Steel needles, 1.2 mm across, carry buffer in and out of array cartridges and vials. Each needs a mount that lets a technician change it with a spanner, and that sets its length before it goes in. 6,000 a year.

The mount enters an M5 thread: either through a 6 mm aluminium heater block, or 6.2 mm deep in a plastic holder. In the heater block two needles are used to measure the liquid's conductivity, so they must be insulated from the metal. It gets up to 50 °C there. Behind the heater block's back face a heat sink begins 3 mm away, with its side 4.5 mm from the needle's axis. Salt and bleach may drip on the outside. Pushing a needle through a septum loads it along its axis.

Needle and mount become one spare part: the needle is bonded in on the bench against a gauge, and the pair is screwed in. The mount has to insulate, so it is plastic. Polycarbonate is stiff at 50 °C and turns cleanly.

I start from 7 mm hexagon bar, which gives the spanner flats for nothing. The hexagon is 3 mm high, so it ends where the heat sink begins, and its corners reach 4.04 mm from the axis, inside the 4.5 there. The M5 thread ends 5 mm from the hexagon, short enough for both seats, with a relief groove so that the hexagon sits flat.

A 3.6 mm tail makes the hub 13 mm long. The 1.3 mm bore leaves 0.05 mm round the needle for adhesive over that whole length, which holds it against the septum's push. The bore is drilled from both ends.

The model, in OpenSCAD:

```openscad
// Needle hub. Insulates a needle, which is bonded in it to a gauge on the bench: the two are one spare part, and turn with a 7 mm spanner.
// Origin: under its hexagon, with the M5 thread toward -z.

$fn = 96;
eps = 0.01;

needle_d = 1.2;

hub_bore = needle_d + 0.1;
hub_flats = 7;
hub_thread = 5;

bore = hub_bore / 2;
end = -hub_thread;
corner = 0.6 * hub_flats;

module hexagon(flats) {
    circle(r = flats / sqrt(3), $fn = 6);
}

module hub() {
    intersection() {
        rotate_extrude()
            polygon([
                [bore, end], [2, end], [2.5, end + 0.5], [2.5, -1.3],
                [2, -1.3], [2, 0], [corner, 0], [corner, 2.3],
                [corner - 0.7, 3], [1.8, 3], [1.8, 8], [bore, 8]
            ]);
        translate([0, 0, end - eps])
            linear_extrude(8 - end + 2 * eps)
                hexagon(hub_flats);
    }
}

hub();
```
